A robot's sack hand has two swinging forks. On each, one flat arm joins the shaft to the comb of tines and also takes the push of an air cylinder. That makes 300 a year.

From the shaft's axis, y outward and z up: the shaft is 20 mm in diameter and is welded in. The cylinder's clevis has a 12 mm slot and a 12 mm pin at (-31, 116), and pushes or pulls with up to 980 N, square to the line from the shaft. Two stainless comb bars, each 25 mm high, have their outer faces at y = 76 and span z = -110 to -135 and -208 to -233. They are welded on. A sack's upper edge may come as far as y = 35, z = -83. The sack is paper and must not be torn; food dust settles everywhere.

Crank and comb arm lie in one plane, so one laser-cut blank serves for both, and no joint between them can slip. It is 304, like the bars it is welded to, and needs no paint near food.

Below the shaft it runs outward over the sack's shoulder, then down a straight edge at y = 76, against which both bars lie. Above, it tapers from a 24 mm radius round the shaft to 12 mm round the clevis pin, where the hole is 12.2 mm.

At 6 mm thick it has 3 mm of play on each side in the clevis. The cylinder's 980 N on 120 mm gives 118 N m. Across the shaft's hole, where the crank is 48 mm wide, that is about 55 MPa.

The outline is chamfered 0.4 mm on both faces, so that its long cut edges don't catch the paper. The chamfer alone would leave the foot's outer corner, at y = 95, z = -233, sharp through the plate's thickness, and it could tear a neighbouring sack as the fork swings open. So that corner is rounded to a radius of 8 mm in the blank. The comb's other arm, a plain one 150 mm along the shaft, has the same foot, and its designer is asked for the same radius.

The part in FreeCAD (millimetres):

```python
"""Fork lever, about the shaft's axis: x runs outward and y up, which are y and z in the brief."""

import math
import FreeCAD as App
import Part
from FreeCAD import Vector

WELD_GAP = 0.2  # on the diameter of a hole that a boss or shaft is welded into
EDGE_BREAK = 0.4  # chamfer on the cut edges that a hand meets, of plates too long or too limp for the tumbler
SHAFT_D = 20
ARM_T = 6
ARM_HUB = 24
ARM_OUTLINE = [(40, -52), (76, -88), (76, -233), (95, -233), (108, -105), (92, -42)]
ARM_FOOT_R = 8  # of the foot's outer corner, which would otherwise tear a neighbouring sack
CRANK_R, CRANK_ANGLE = 120, 105
CLEVIS_PIN = 12


def polar(r, angle):
    return Vector(r * math.cos(math.radians(angle)), r * math.sin(math.radians(angle)), 0)


def heading(v):
    return math.degrees(math.atan2(v.y, v.x))


def tangent_face(*rounds):
    """A face whose edge runs anticlockwise round circles (x, y, radius), tangent to each; radius 0 is a corner."""
    lines, edges = [], []
    for (x, y, r), (u, v, s) in zip(rounds, rounds[1:] + rounds[:1]):
        span = Vector(u - x, v - y, 0)
        out = heading(span) - math.degrees(math.acos((r - s) / span.Length))
        lines.append((Vector(x, y, 0) + polar(r, out), Vector(u, v, 0) + polar(s, out), out))
    for (x, y, r), before, after in zip(rounds, lines[-1:] + lines[:-1], lines):
        if r:
            middle = Vector(x, y, 0) + polar(r, before[2] + (after[2] - before[2]) % 360 / 2)
            edges.append(Part.Arc(before[1], middle, after[0]).toShape())
        edges.append(Part.LineSegment(after[0], after[1]).toShape())
    return Part.Face(Part.Wire(edges))


def break_edges(plate):
    """Chamfers the outline of a flat blank, and its windows, on both faces."""
    return plate.makeChamfer(EDGE_BREAK, [e for e in plate.Edges if e.BoundBox.ZLength < EDGE_BREAK])


pin = polar(CRANK_R, CRANK_ANGLE)

# The arm's upper edge and the crank's outer edge, both tangent to the hub, meet in a corner
shoulder = Vector(*ARM_OUTLINE[-1], 0)
arm_out = heading(shoulder) + math.degrees(math.acos(ARM_HUB / shoulder.Length))
crank_out = CRANK_ANGLE - math.degrees(math.acos((ARM_HUB - CLEVIS_PIN) / CRANK_R))
corner = polar(ARM_HUB / math.cos(math.radians((arm_out - crank_out) / 2)), (arm_out + crank_out) / 2)

blank = tangent_face(
    (0, 0, ARM_HUB),
    *[(x, y, 0) for x, y in ARM_OUTLINE],
    (corner.x, corner.y, 0),
    (pin.x, pin.y, CLEVIS_PIN),
)
arm = blank.extrude(Vector(0, 0, ARM_T))

foot = Vector(*ARM_OUTLINE[3], ARM_T / 2)
arm = arm.makeFillet(ARM_FOOT_R, [e for e in arm.Edges if e.CenterOfMass.distanceToPoint(foot) < 0.01])
arm = break_edges(arm)

arm = arm.cut(Part.makeCylinder(CLEVIS_PIN / 2 + 0.1, ARM_T, pin))
arm = arm.cut(Part.makeCylinder((SHAFT_D + WELD_GAP) / 2, ARM_T))

result = arm
Part.show(result)
```
